At each end of a driverless cart a contact-switch strip must touch an obstacle before anything else does. This part holds the strip in front of a sheet-steel end panel.

Datum: the panel's front face, mid-width, 40 mm above the floor.
- Panel: 620 mm wide, 2 mm steel, lower edge 15 mm below the datum; the part is fixed to it permanently.
- Strip: 612 mm long, 28 high, 27 deep, with M5 threads in its back at the middle and 250 mm to each side. It is replaced from behind, through 10 mm holes in the panel.
- Its lead leaves the back 110 mm to one side; the plug needs an 18 mm grommet hole.
- A beam above stands 45 mm out from the panel.
- Load: 512 N push anywhere along the strip.
- 120 a year.

The strip is 27 mm deep and has to lead a beam that stands out 45 mm, so it needs a spacer that is stiff along its length. Rectangular tube, 40 mm deep and 30 high with 2 mm walls, puts the strip's front 67 mm out, 22 mm ahead of the beam. It is sawn to 612 mm, drilled, and welded to the panel; S235 suits that.

The three fixing holes are stepped: 10 mm in the rear wall and 5.5 mm in the front. An M5 head passes the first and clamps on the inside of the second, so the screws are short and the strip comes off from behind.

The weakest section is at the 18 mm cable hole, which goes through both walls. Even if the tube were held only at its ends, 512 N there would give 68 N m and under 50 MPa.

The model, in OpenSCAD:

```openscad
// Bumper carrier. Origin: the tube's middle, 20 mm in front of the datum; x points away from the panel, z up.

$fn = 96;
eps = 0.01;

CLEAR_M5 = 5.5;  // ISO 273 clearance hole
TUBE_WALL = 2;
TUBE_RADIUS = 4;
CARRIER_D = 40;
CARRIER_H = 30;
CARRIER_L = 612;
CARRIER_HOLES = [-250, 0, 250];
BUMPER_CABLE_Y = 110;
CARRIER_ACCESS = 10;
BUMPER_CABLE_HOLE = 18;  // the lead's M8 plug passes the grommet

// The plane across x; its sketches read (y, z).
module at_x(x) {
    translate([x, 0, 0]) rotate([90, 0, 90]) children();
}

// The plane across y; its sketches read (x, z).
module at_y(y) {
    translate([0, y, 0]) rotate([90, 0, 0]) children();
}

module rounded_rectangle(width, height, radius) {
    offset(r = radius)
        square([width - 2 * radius, height - 2 * radius], center = true);
}

module tube_section(width, height, wall, radius) {
    difference() {
        rounded_rectangle(width, height, radius);
        rounded_rectangle(width - 2 * wall, height - 2 * wall, radius - wall);
    }
}

// Holes that reach this far to either side of the plane.
module drill(points, d, depth) {
    for (p = points)
        translate(p) cylinder(d = d, h = 2 * depth, center = true);
}

difference() {
    at_y(0)
        linear_extrude(height = CARRIER_L, center = true)
            tube_section(CARRIER_D, CARRIER_H, TUBE_WALL, TUBE_RADIUS);

    at_x(0) drill([for (y = CARRIER_HOLES) [y, 0]], CLEAR_M5, CARRIER_D);
    at_x(-CARRIER_D / 2) drill([for (y = CARRIER_HOLES) [y, 0]], CARRIER_ACCESS, TUBE_WALL + eps);
    at_x(0) drill([[BUMPER_CABLE_Y, 0]], BUMPER_CABLE_HOLE, CARRIER_D);
}
```
